- Job: the left side beam of a spraying drone's welded frame. The tank's shoulder rests on its top.
- Datum: the drone's middle, x forward. The beam lies along x with its faces 140 and 170 mm to the left, flush above and below with arm stubs 40 mm high.
- Welded to it: the front stub's side, 52° from forward, crossing the beam's middle line at x = 221; the rear stub's side, at 122°, x = -300; two 29 mm leg sockets underneath at x = ±135.
- Cross plates at x = -258, -135 and 135 and a tank guide at x = 10 are fixed from outside, 14.5 mm above and below mid-height.
- Fixings underneath on the middle line: x = -292, -272, 24, 175, 212. Outside, 8 mm below mid-height: x = -280, 164.
- Load: 210 N up from a rotor at x = 608, 618 mm to the left.
- Wet, with farm chemicals. 600 a year.

The neighbours set a 30 x 40 mm outline, so this is a length of 6061 box section, which welds to the stubs and needs only a saw and a drilling jig. The ends are mitred 32° and 38° to lie flat on the stubs, which leaves 542 mm over the points.

The wall is 3 mm so that an M3 thread cut straight into it has six turns; no inserts are needed. The cross plates and the guide are held by screws that pass through both walls in 4.5 mm holes.

The drilled section that bends most is at x = 10, near the middle. If the rail took the rotor's lift alone, the moment there would be 210 x 0.598 = 126 N m, and over 3,500 mm³ that is 36 MPa. At the front weld it is about 20 MPa. At the front leg socket, where the rail is both welded and drilled, the moment is 210 x 0.473 = 99 N m, which gives 28 MPa.

The rotor also lies 463 mm outboard of the rail, so its lift would twist the rail with 210 x 0.463 = 97 N m, or 16 MPa of shear in the walls. Together that makes about 46 MPa at x = 10 and 40 MPa at the socket. 6061 softened by welding yields at about 105 MPa, so both hold.

Two 4 mm holes underneath, which open into the leg sockets, vent and drain the box. The coating goes on after welding.

The model, in OpenSCAD:

```openscad
// Left rail. x is measured from the drone's middle, y (to the left) and z (up) from the beam's own middle line.

$fn = 96;

FRAME_Z = 512;
FRAME_H = 40;
FRAME_WALL = 3;
RAIL_Y = 155;
RAIL_W = 30;
DIVIDER_XS = [-258, -135, 135];
RAIL_SCREW_Z = 14.5;
GUIDE_X = 10;
CATCH_X = 24;
FRONT_FLOOR_SCREWS = [[175, 155], [212, 155], [256, 110]];
REAR_FLOOR_SCREWS = [[-272, 155], [-292, 155], [-393, 95], [-393, 30]];
FRONT = [608, 618, 52];  // x, y, heading
REAR = [-618, 626, 122];
STUB_W = 40;
LEG_X = 135;
CANOPY_SCREW_Z = 504;
FRONT_CANOPY_SCREW_X = 164;
REAR_CANOPY_SCREW_X = -280;
eps = 0.01;

// Where the rail's middle line meets the near side of an arm's stub
function rail_end(arm) =
    arm[0] - (arm[1] - RAIL_Y) / tan(arm[2]) - sign(arm[0]) * STUB_W / 2 / sin(arm[2]);

start = rail_end(REAR);
end = rail_end(FRONT);
first = 90 - REAR[2];
last = 90 - FRONT[2];

module bore_from_below(x, d, depth) {
    translate([x, 0, -FRAME_H / 2 - eps])
        cylinder(d = d, h = depth + 2 * eps);
}

module bore_from_face(x, z, d, depth) {
    translate([x, RAIL_W / 2 + eps, z])
        rotate([90, 0, 0])
            cylinder(d = d, h = depth + 2 * eps);
}

module rail_bar() {
    half = RAIL_W / 2;
    difference() {
        linear_extrude(height = FRAME_H, center = true)
            polygon([
                [start - half * tan(first), -half],
                [end - half * tan(last), -half],
                [end + half * tan(last), half],
                [start + half * tan(first), half]
            ]);
        translate([start - 40, -half + FRAME_WALL, -FRAME_H / 2 + FRAME_WALL])
            cube([end - start + 80, RAIL_W - 2 * FRAME_WALL, FRAME_H - 2 * FRAME_WALL]);
    }
}

module rail_bores() {
    for (x = concat(DIVIDER_XS, [GUIDE_X]), s = [1, -1])
        bore_from_face(x, s * RAIL_SCREW_Z, 4.5, RAIL_W);

    // vent and drain
    for (s = [1, -1])
        bore_from_below(s * (LEG_X + 8), 4, FRAME_WALL);

    for (p = concat(FRONT_FLOOR_SCREWS, REAR_FLOOR_SCREWS))
        if (p[1] == RAIL_Y)
            bore_from_below(p[0], 3, 2 * FRAME_WALL);
    bore_from_below(CATCH_X, 3, 2 * FRAME_WALL);

    for (x = [FRONT_CANOPY_SCREW_X, REAR_CANOPY_SCREW_X])
        bore_from_face(x, CANOPY_SCREW_Z - FRAME_Z, 3, 2 * FRAME_WALL);
}

difference() {
    rail_bar();
    rail_bores();
}
```
